This part closes the rear of a robot joint motor over its drive board. Datum: the housing's end face and axis, seen from inside with the flat at the bottom (−y).

- Housing neck: 53 diameter, flat 25 below the axis, bore 43. A cable port 18.8 wide opens through the flat; the cable's socket stands in it, its nearest face 1 mm inside the datum.
- The joint's rear face lies 3 mm outside the datum; a link seats on it and on the 53 diameter.
- Housing threads: four M2 on a 49 circle at 45°, 135°, 225° and 315°, heads not to stand out; six M3 on a 48 circle from 0°, for the link's screws, which pass through. Each takes 174 N across at peak.
- Three transistors, faces 2 mm inside, cover x 9.6 to 15.6, y ±8.5. Their heat must leave through a soft pad 7 × 18, squeezed from 1.5 to 1.2.
- An address switch 5.4 × 6.4 at (0, 8.35) must be reachable from outside.
- It must fit one way only.
- Dry indoor use; 1,500 a year.

The cover has to continue the housing's pilot, conduct heat and take the link's clamping, so I make it of 6061, turned off the bar, milled and anodised. The disc is 53 × 3 with the same flat.

A spigot 0.8 high and 42.97 across centres it in the 43 bore. The four M2 holes repeat every 90°, so they would allow four positions; a key 10 wide on the spigot enters the cable port and leaves one.

Inside, a 40 mm pocket goes down to a 1.5 skin, except beyond x = 7.5. There the metal stays 3.8 thick and reaches to 1.2 from the transistors, which is the squeezed height of the pad.

The window is 6 × 7.1, just larger than the switch. Notches 2 deep sink the M2 heads level with the rear face and leave 1 mm under them. The six M3 holes are 3.3 and pass through the full 3 mm rim, so the link clamps on solid metal.

CAD program (CadQuery, mm):

```python
"""Rear cover. z = 0 is the joint's rear face, 3 outside the housing's end face, and z points into the housing."""

import cadquery as cq

EDGE, LEAD_IN, BREAK = 0.5, 0.3, 0.15
SLIP = 0.03
NECK_D = 53
COVER_T = 3
FLAT_AT = 25
REAR_PCD = 48
REAR_M3_HOLE = 3.3
COVER_PCD = 49
M2_HOLE = 2.2
NOTCH_W = 4.4
NOTCH_H = 2
WINDOW_W, WINDOW_H, WINDOW_FROM = 6, 7.1, 4.8  # over the address switch
WINDOW_R = 0.8  # the smallest cutter's corner
BAY_D = 43
SWITCH_AT = (0, WINDOW_FROM + WINDOW_H / 2)
COVER_SPIGOT_H, COVER_POCKET_D, COVER_SKIN, HEAT_PAD_X, COVER_POCKET_R = 0.8, 40, 1.5, 7.5, 3.5
COVER_KEY_W, COVER_KEY_D, COVER_KEY_R = 10, 47, 2.2  # enters the socket's port, so that the cover seats one way only

COVER_TOP = COVER_T + COVER_SPIGOT_H


def cover_spigot():
    """Round, with a key toward the flat."""
    plane = cq.Workplane("XY", origin=(0, 0, COVER_T))
    key = (
        plane.center(0, -COVER_KEY_D / 2)
        .rect(COVER_KEY_W, COVER_KEY_D)
        .extrude(COVER_SPIGOT_H)
        .intersect(plane.circle(COVER_KEY_D / 2).extrude(COVER_SPIGOT_H))
    )
    return (
        plane.circle((BAY_D - SLIP) / 2)
        .extrude(COVER_SPIGOT_H)
        .union(key)
        .edges("|Z")
        .filter(lambda e: -BAY_D / 2 < e.Center().y < -1)
        .fillet(COVER_KEY_R)
        .faces(">Z")
        .edges()
        .chamfer(LEAD_IN)
    )


def cover_pocket():
    """All of the cover's inside but the heat pad over the transistors."""
    depth = COVER_TOP - COVER_SKIN
    heat_pad = cq.Workplane("XY", origin=(HEAT_PAD_X, 0, COVER_SKIN)).box(
        COVER_POCKET_D, COVER_POCKET_D, depth, centered=(False, True, False)
    )
    return (
        cq.Workplane("XY", origin=(0, 0, COVER_SKIN))
        .circle(COVER_POCKET_D / 2)
        .extrude(depth)
        .cut(heat_pad)
        .edges("|Z")
        .fillet(COVER_POCKET_R)
    )


# the flat, with the rim's chamfer
flat = (
    cq.Workplane("YZ")
    .polyline([(-FLAT_AT, COVER_T), (-NECK_D, COVER_T), (-NECK_D, 0), (EDGE - FLAT_AT, 0), (-FLAT_AT, EDGE)])
    .close()
    .extrude(NECK_D / 2, both=True)
)

window = (
    cq.Workplane("XY")
    .center(*SWITCH_AT)
    .rect(WINDOW_W, WINDOW_H)
    .extrude(COVER_SKIN)
    .edges("|Z")
    .fillet(WINDOW_R)
)

notches = (
    cq.Workplane("XY")
    .polarArray(COVER_PCD / 2 + NOTCH_W / 2, 45, 360, 4)
    .slot2D(2 * NOTCH_W, NOTCH_W)
    .extrude(NOTCH_H)
)

cover = (
    cq.Workplane("XY")
    .circle(NECK_D / 2)
    .extrude(COVER_T)
    .faces("<Z")
    .edges()
    .chamfer(EDGE)
    .faces(">Z")
    .edges()
    .chamfer(BREAK)
    .union(cover_spigot())
    .cut(flat)
    .cut(cover_pocket())
    .cut(window)
    .cut(notches)
)

# holes that enter from behind
cover = (
    cover.faces("<Z")
    .workplane(origin=(0, 0, 0))
    .polarArray(COVER_PCD / 2, 45, 360, 4)
    .hole(M2_HOLE)
    .faces("<Z")
    .workplane(origin=(0, 0, 0))
    .polarArray(REAR_PCD / 2, 0, 360, 6)
    .cskHole(REAR_M3_HOLE, REAR_M3_HOLE + 0.2, 90)
)

result = cover
```
